Water must stay out of a field rover's electronics hull where its flat lid closes on the rim. Please design the seal; we build 30 a year, one each.

The lid is 292 x 532 mm with 12 mm corners. From its centre, x across and y rearward, the rim's opening is 244 x 464 with 10 mm corners, centred at y = 8. Washers 10 mm across hold the lid 1 mm off the rim at 18 screws: (±134, 0), (±134, ±94), (±134, ±188), (±35, 251), (±107, 251), (±25, -232) and (±134, -232). They run into open nuts under the rim. Two nuts 6.3 mm across also hang 1.5 mm below the lid at (±35, -251), each in an 8.5 mm hole in the rim; they too are open and take screws from above.

The lid comes off for service and goes back on many times. Drips, mud and grit, no immersion.

Washers fix the gap at 1 mm, so the gasket only needs the right free thickness. Closed-cell foam of 1.5 mm is squeezed by a third, whatever the screw torque, and springs back when the lid comes off. A hard rubber sheet would need far more force between screws up to 109 mm apart and would bow the lid.

It is one flat piece, laser cut, with no joints to leak. The outside is 290 x 530, 1 mm inside the lid's edge all round, so the foam doesn't stand out and tear. The inside follows the rim's opening.

All 20 holes are 11 mm: they clear the 10 mm washers by half a millimetre and the hanging nuts easily. Along the sides, 5.5 mm of foam remains outside each hole and 6.5 mm inside. The thinnest place is at the two front screws at x = ±25, where only 2.5 mm separates hole and opening. That strip needs care when the gasket is bonded to the rim.

The foam can't stop water that creeps under a screw's head and down its thread, for the nuts are open to the hull. So all 20 screws go in with medium threadlocker, which fills the thread. The 18 lid screws need it afresh each time the lid goes back on.

CAD program (CadQuery, mm):

```python
"""Lid gasket."""

import cadquery as cq

OPENING, OPENING_Y = (244, 464, 10), 8
LID = (292, 532, 12)
GASKET_T = 1.5
SPACER_HOLE = 11
LID_X, LID_PITCH = 134, 94
LID_END_SCREWS = [(35, 251), (107, 251), (25, -232), (LID_X, -232)]
LID_SCREWS = [(s * x, y) for s in (1, -1) for x, y in [(LID_X, k * LID_PITCH) for k in range(-2, 3)] + LID_END_SCREWS]
HINGE_SCREW_X, HINGE_SCREW_Y = 35, -251
HINGE_SCREWS = [(s * HINGE_SCREW_X, HINGE_SCREW_Y) for s in (1, -1)]

opening = (
    cq.Workplane("XY", origin=(0, OPENING_Y, 0))
    .rect(OPENING[0], OPENING[1])
    .extrude(GASKET_T)
    .edges("|Z")
    .fillet(OPENING[2])
)

gasket = (
    cq.Workplane("XY")
    .rect(LID[0] - 2, LID[1] - 2)
    .extrude(GASKET_T)
    .edges("|Z")
    .fillet(LID[2] - 1)
    .cut(opening)
    .faces(">Z")
    .workplane(origin=(0, 0, 0))
    .pushPoints(LID_SCREWS + HINGE_SCREWS)
    .hole(SPACER_HOLE)
)

result = gasket
```
